When a grinder's table reaches the end of its stroke it tips a lever 6° to one side, and this rotor, turning with the lever, sends pilot oil at 20 bar to one of two ports and drains the other; upright, it closes both. All distances run back from the lever's middle plane: the lever is 8 mm thick with a 12 mm bore and a 3 mm cross pin, a 12.5 mm passage leads to a honed 24 mm bore from 20 to 101 mm, closed by a plug at 106 mm, and at 91 mm 5 mm ports open above and below with pressure entering from the right. The drain leaves at 63 mm, the lever brings about 2.7 N m, no oil may escape to the front, and we build 200 a year.

A close-running spool has to be round and hard-wearing, so this one is turned from 42CrMo4 and ground to 0.02 mm less than its bore.

At the ports two flats leave a blade 5.2 mm thick, which just covers the 5 mm holes. Six degrees moves its edge 12 mm x sin 6° = 1.25 mm, enough to open one port to pressure and the other to drain.

An 18 mm waist at the drain catches oil that creeps forward, so the O-ring in front of it sees only drain pressure. A groove 2 mm deep joins the blade's left side and the closed rear end to this waist. Without it, leakage could build up 20 bar behind the rotor and push it forward with 452 mm² x 2 N/mm² = 900 N.

The neck is 12 mm and has a 3 mm cross hole for the lever's pin.

The part in build123d (millimetres):

```python
"""Valve rotor. z = 0 is the lever's middle plane; as built in, z looks to the front, y up and x to the right."""

from build123d import *

RIGHT = (1, 0, 0)
LEFT = (-1, 0, 0)
BACK = (0, 1, 0)
UP = (0, 0, 1)
SIDES = (-1, 1)
HERE = Location()
CUT = Mode.SUBTRACT
STANDING = (Align.CENTER, Align.CENTER, Align.MIN)
LAP = 0.02  # play of ground valve spools in honed bores
RING_GROOVE = 3.4  # off the diameter, for an O-ring of 2 mm cord


def facing(point, way, across=None):
    """The place at a point whose z looks along way."""
    return Plane(point, x_dir=across or (BACK if abs(way[0]) > 0.9 else RIGHT), z_dir=way).location


TRIP_Y = -33
TRIP_THICK = 8
THROTTLE_Y = 30
ROTOR_D = 24
ROTOR_ENDS = (-106, -20)
ROTOR_RING = -26
ROTOR_BLADE = 5.2
SPOOL_Y = 58


def ends(size):
    return (-size, size) if isinstance(size, (int, float)) else sorted(size)


def block(xs, ys, zs, mode=Mode.ADD, r=0, along=Axis.Z):
    """A block between limits (one number: that far each way), its edges along one axis rounded."""
    limits = [ends(size) for size in (xs, ys, zs)]
    with BuildPart() as feature:
        with Locations(tuple(sum(pair) / 2 for pair in limits)):
            Box(*(high - low for low, high in limits))
        if r:
            fillet(feature.edges().filter_by(along), r)
    add(feature.part, mode=mode)


def rod(d, start, way, length, mode=Mode.ADD):
    with Locations(Plane(start, z_dir=way).location):
        Cylinder(d / 2, length, align=STANDING, mode=mode)


def slab(sketch, zs, mode=Mode.ADD, at=HERE, draft=0):
    """A sketch drawn out between two heights."""
    low, high = ends(zs)
    with BuildPart() as feature:
        extrude(sketch, high - low, dir=UP, taper=draft)
    add(at * Pos(0, 0, low) * feature.part, mode=mode)


def spun(corners, mode=Mode.ADD, at=HERE, r=0):
    """A section of (diameter, z) turned about z."""
    with BuildPart() as feature:
        with BuildSketch(Plane.XZ) as section:
            Polygon(*[(d / 2, z) for d, z in corners], align=None)
            if r:
                fillet([v for v in section.vertices() if v.X > 0], r)
        revolve(axis=Axis.Z)
    add(at * feature.part, mode=mode)


def steps(start, *lengths, mode=Mode.ADD, at=HERE, lead=0):
    """A stepped shaft or bore along z from start: (diameter, up to z), ...; lead chamfers both ends."""
    corners = []
    for d, end in lengths:
        corners += [(d, start), (d, end)]
        start = end
    (d0, z0), (d1, z1) = corners[0], corners[-1]
    if lead:
        corners = [(d0 - 2 * lead, z0), (d0, z0 + lead), *corners[1:-1], (d1, z1 - lead), (d1 - 2 * lead, z1)]
    spun([(0, z0), *corners, (0, z1)], mode, at)


def turned_off(d, over, zs, at=HERE):
    """Takes away the ring between two diameters."""
    spun([(d, zs[0]), (over, zs[0]), (over, zs[1]), (d, zs[1])], CUT, at)


def ring_groove(d, z):
    """The groove for an O-ring of 2 mm cord, in a spool or spigot of that diameter."""
    turned_off(d - RING_GROOVE, d + 1, (z - 1.4, z + 1.4))


def slot(length, width, zs, at, mode=CUT):
    with BuildSketch() as outline:
        SlotOverall(length, width)
    slab(outline.sketch, zs, mode, at)


(back, front), ports, drain = ROTOR_ENDS, TRIP_Y - SPOOL_Y, TRIP_Y - THROTTLE_Y
with BuildPart() as rotor:
    steps(back + 0.2, (ROTOR_D - LAP, drain - 3), (18, drain + 3), (ROTOR_D - LAP, front - 0.2), (12 - LAP, TRIP_THICK / 2), lead=0.5)
    ring_groove(ROTOR_D, ROTOR_RING)
    for s in SIDES:
        block((s * ROTOR_BLADE / 2, s * ROTOR_D), ROTOR_D, (ports - 4, ports + 4), CUT)  # pressure on the right of the blade, drain on its left
    slot(2 * (drain + 2 - back), 6, (ROTOR_D / 2 - 2, ROTOR_D), facing((0, 0, back), LEFT, UP))  # leads the left side and the end to the drain
    rod(3, (-6, 0, 0), RIGHT, 12, CUT)

result = rotor.part
```
